Background: a hand-operated needle valve lets air back into an 8.1-litre vacuum pot, fully within 30 s. Design its housing. The datum is the underside of its shoulder on the vertical axis; x points along the stem.

- Below: an Rp1/4 thread through a 15 mm lid, whose top is at z = −8 mm. On the lid lies a 6 mm clamp ring, with a 15 mm hole that the stud passes through. The shoulder stays clear of the ring, so the valve can be aimed.
- Above, on the same axis: an air filter, G1/4 female.
- Stem at z = 18 mm: M7 × 0.75 thread, 5 mm shank, 60° conical tip, 3 mm lift. A 33 mm handwheel starts at x = 36 mm.
- Stem seal: a stack of rings 8 mm across and 11 mm long, pressed by an M12 × 1 nut with 2 mm of take-up.
- Hand torque 1.5 N m.
- Air and resin vapour.
- 500 a year; a spanner must fit.

Three threaded ends and a side bulge would waste much of a bar, so the body is investment cast in brass, turned at its ends and nickel plated. All the axes lie in one plane, which is also the wax die's parting.

The foot is a 16 mm R1/4 stud below a 17 mm hexagon. The neck's box is 8 mm across and 9 mm deep, so the 11 mm stack stands out by the 2 mm of take-up. It also lets the stem's M7 thread pass in. Seat and stem thread are cut in one chucking, to keep them in line.

Air falls through a 4 mm drilling, crosses a 3.2 mm seat and leaves behind it, about 7.6 mm off the axis. A vertical 4 mm hole from there would break out through the foot's thread, whose radius is 6.4 mm at the tip. The outlet is therefore drilled at 15° from the foot's end, through the bulge. A 5 mm flat-bottomed start keeps the drill from skidding.

Fully open, the needle leaves about 7.5 mm² at the seat, which passes at most 1.5 L/s. Venting time is still to be tested.

The part in CadQuery (millimetres):

```python
"""Valve body."""

from math import cos, radians, sin, tan
import cadquery as cq

G14 = 13.157
R14 = 13.157
R14_GAUGE = 6
TAPER = 1 / 16
GLAND_M = 12
STEM_M = 7
EDGE = 0.5  # chamfer
STUD_L = 16
FLANGE_D, FLANGE_T, BODY_AF, BODY_HEX_TOP, BARREL_FLARE = 21, 2, 17, 6.5, 1
BARREL_D, COLLAR_D, COLLAR_Z, COLLAR_T, COLLAR_CONE, COLLAR_BEVEL, BODY_H = 12, 15, 33.5, 2, 1.5, 1, 52.5
BULGE_W, BULGE_FOOT_X, BULGE_TOP_X, BULGE_H, BULGE_R = 9.5, -3.5, -9, 24.5, 3
STEM_Z, NECK_D, NECK_BLEND = 18, 11, 1.5
G14_RELIEF_D, G14_RELIEF = 11.2, 2.65
INLET_D, INLET_TOP, DOWN_D = 7, 12, 4
NECK_X, NECK_RELIEF_X, NECK_RELIEF_D, NECK_RELIEF = 23, 13, 10.6, 2.5  # the relief takes the gland nut's mouth as it is tightened
BOX_D, BOX_X = 8, 14  # stuffing box
CHAMBER_D, STEM_TAP_X, SEAT_X = 6.2, 0.5, -2.2
SEAT_D, SEAT_MOUTH, SEAT_ANGLE, SEAT_END_X = 3.2, 4.5, 60, -6.5
SLANT_D, SLANT, SLANT_X, SLANT_L = 4, 15, 1.5, 36  # drilling from the foot's end up to the back of the seat
PILOT_D, PILOT_L = 5, 8  # its flat-bottomed start


def turned(points, plane="XZ"):
    """Revolves an outline of (radius, length) about the y axis of the plane."""
    return cq.Workplane(plane).polyline(points).close().revolve(360, (0, 0, 0), (0, 1, 0))


def point(d, angle=140):
    """Height of a drill's point or of a cone."""
    return d / 2 / tan(radians(angle / 2))


def drilled(d, start, end, angle=140):
    """Outline of a blind hole with the drill's point."""
    return [(0, start), (d / 2, start), (d / 2, end), (0, end + point(d, angle) * (1 if end > start else -1))]


def male_end(d, relief_d, relief, shoulder, tip):
    """Outline of a male thread from its shoulder to its chamfered tip."""
    way, c = (1 if tip > shoulder else -1), (d - relief_d) / 2
    return [(relief_d / 2, shoulder), (relief_d / 2, shoulder + way * relief), (d / 2, shoulder + way * relief), (d / 2, tip - way * c), (relief_d / 2, tip)]


def taper_stud(d, gauge, length):
    """Outline of an ISO 7-1 R thread from its shoulder at z = 0 down to its chamfered tip."""
    tip, c = (d - gauge * TAPER) / 2, 0.9
    return [(tip + length * TAPER / 2, 0), (tip + c * TAPER / 2, c - length), (tip - c, -length)]


STEM_PLANE = cq.Plane(origin=(0, 0, STEM_Z), xDir=(0, 0, 1), normal=(0, 1, 0))  # its y is the stem's axis
SEAT_APEX_X = SEAT_X - point(SEAT_MOUTH, SEAT_ANGLE)
SLANT_PLANE = cq.Plane(origin=(SLANT_X, 0, -STUD_L), xDir=(cos(radians(SLANT)), 0, sin(radians(SLANT))), normal=(0, -1, 0))
FOOT = taper_stud(R14, R14_GAUGE, STUD_L)  # R1/4
COLLAR_TOP = COLLAR_Z + COLLAR_T
COLLAR = [(COLLAR_D / 2, COLLAR_TOP - COLLAR_BEVEL), (COLLAR_D / 2 - COLLAR_BEVEL, COLLAR_TOP)]
INLET = male_end(G14, G14_RELIEF_D, G14_RELIEF, COLLAR_TOP, BODY_H)  # G1/4 male for a vent filter or hose, ISO 228-1
NECK = male_end(GLAND_M, NECK_RELIEF_D, NECK_RELIEF, NECK_RELIEF_X, NECK_X)


def valve_form(foot, inlet, neck):
    """The valve body's outside, with the given outlines at its three ends."""
    barrel = turned([(0, foot[-1][1]), *foot[::-1], (FLANGE_D / 2, foot[0][1]), (FLANGE_D / 2, FLANGE_T - EDGE), (FLANGE_D / 2 - EDGE, FLANGE_T),
                     (BARREL_D / 2 + BARREL_FLARE, FLANGE_T), (BARREL_D / 2 + BARREL_FLARE, BODY_HEX_TOP), (BARREL_D / 2, BODY_HEX_TOP + 2 * BARREL_FLARE),
                     (BARREL_D / 2, COLLAR_Z - COLLAR_CONE), (COLLAR_D / 2, COLLAR_Z), *inlet, (0, inlet[-1][1])])
    branch = turned([(0, 0), (NECK_D / 2, 0), (NECK_D / 2, neck[0][1]), *neck, (0, neck[-1][1])], STEM_PLANE)
    hexagon = (
        cq.Workplane("XY", origin=(0, 0, FLANGE_T))
        .polygon(6, BODY_AF / cos(radians(30)))
        .extrude(BODY_HEX_TOP - FLANGE_T)
        .faces(">Z").edges().chamfer(EDGE)
    )
    bulge = (
        cq.Workplane("XY", origin=(BULGE_FOOT_X / 2, 0, BODY_HEX_TOP))
        .slot2D(BULGE_W - BULGE_FOOT_X, BULGE_W)
        .workplane(offset=BULGE_H - BODY_HEX_TOP)
        .center((BULGE_TOP_X - BULGE_FOOT_X) / 2, 0)
        .slot2D(BULGE_W - BULGE_TOP_X, BULGE_W)
        .loft()
        .faces(">Z").edges().fillet(BULGE_R)
    )
    return barrel.union(branch).edges("%BSPLINE").fillet(NECK_BLEND).union(hexagon).union(bulge)


body = (
    valve_form(FOOT, COLLAR + INLET, NECK)
    .cut(turned(drilled(INLET_D, BODY_H, BODY_H - INLET_TOP)))
    .cut(turned(drilled(DOWN_D, BODY_H, STEM_Z + 0.5)))
    .cut(turned([(0, NECK_X), (BOX_D / 2, NECK_X), (BOX_D / 2, BOX_X), (STEM_M / 2, BOX_X), (STEM_M / 2, STEM_TAP_X), (CHAMBER_D / 2, STEM_TAP_X),
                 (CHAMBER_D / 2, SEAT_X), (SEAT_MOUTH / 2, SEAT_X), (0, SEAT_APEX_X)], STEM_PLANE))
    .cut(turned(drilled(SEAT_D, SEAT_X, SEAT_END_X), STEM_PLANE))
    .cut(turned([(0, -PILOT_L), (PILOT_D / 2, -PILOT_L), (PILOT_D / 2, PILOT_L), (0, PILOT_L)], SLANT_PLANE))
    .cut(turned(drilled(SLANT_D, 0, SLANT_L), SLANT_PLANE))
)

result = body
```
